Please design the small seat that lets us bolt flat things to a round tube. On this drone it sits on the landing gear's cross tubes, which are 20 mm outside with a 1.5 mm wall. An M5 bolt goes right through the tube's middle.

Above the tube the seat carries either a 10 mm square bar or a 10 mm round spacer. The same seat is used below, under an M5 lock nut 8 mm across flats. The bars hold a pump of about 3 kg on four such bolts, so even a landing at three times its weight puts only some 22 N on each; the bolt's own tightening is the larger load. The pump shakes the joint, and water and detergent reach it. Twelve go on each drone, 2,400 a year.

A nut or bar drawn straight onto a round tube touches it along a line and dents the thin wall. This piece spreads that force over a 20 mm cylindrical seat and offers a flat face on the other side.

At 2,400 a year it is an obvious moulding, in glass-filled nylon, with the core forming the seat. The body is 21 x 14 mm at its foot and 8 mm high, with 2 degrees of draft, so the flat still measures about 20 x 13 mm and holds the bar, the spacer or the nut. There are 3 mm of nylon over the crown of the tube. The sides reach 5 mm down round it, so that the seat cannot rock or turn. They set the width of the foot: the seat is 17.3 mm wide there, so an 18 mm foot with 2 mm corners would leave 0.34 mm a side and nothing at the corners, and glass-filled nylon would not fill that soundly. At 21 mm, with 1 mm corners, there are 1.8 mm along the sides and 0.8 mm at the corners. A 5.5 mm hole clears the bolt.

The nut must not bear on the bare nylon. Tightened to the usual 4 N m or so, an M5 bolt pulls about 4,000 N (torque / 0.2 d), and the nut has only some 26 mm² round the hole: 150 MPa, where wet glass-filled nylon fails at about 100. So a 10 mm stainless steel washer, 1 mm thick, goes under each nut, which is tightened to 1.5 N m beyond its own drag. That gives 1,500 N on 55 mm², or 27 MPa, and still far outweighs the 22 N of a landing. The washing kit's designer is asked to add the six washers, and to make the two bolts through the spacers 60 mm long: over a washer, 55 mm ones end level with the nut's face. The 45 mm bolts through the bars still reach 1.8 mm beyond theirs.

The part in OpenSCAD (millimetres):

```openscad
// Saddle. Gives a flat seat on a cross tube, which runs along y below it.

$fn = 96;

CLEAR_5 = 5.5;  // ISO 273 medium
SKID_D = 20;
SADDLE_L = 21;  // leaves 1.8 mm of nylon on each side of the tube at the foot
SADDLE_W = 14;
SADDLE_T = 3;
SADDLE_H = 8;
CORNER_R = 1;  // a larger radius would thin the foot's corners
TAPER = 2;
eps = 0.01;

// Block with rounded corners, its foot at -SADDLE_H, drafted inwards to the seat at z = 0
module block() {
    hull()
        for (x = [-1, 1], y = [-1, 1])
            translate([x * (SADDLE_L / 2 - CORNER_R), y * (SADDLE_W / 2 - CORNER_R), -SADDLE_H])
                cylinder(h = SADDLE_H, r1 = CORNER_R, r2 = CORNER_R - SADDLE_H * tan(TAPER));
}

difference() {
    block();

    // cross tube
    translate([0, 0, -SADDLE_T - SKID_D / 2])
        rotate([90, 0, 0])
            cylinder(h = 2 * SADDLE_W, d = SKID_D, center = true);

    // screw hole
    translate([0, 0, -SADDLE_H])
        cylinder(h = SADDLE_H + eps, d = CLEAR_5);
}
```
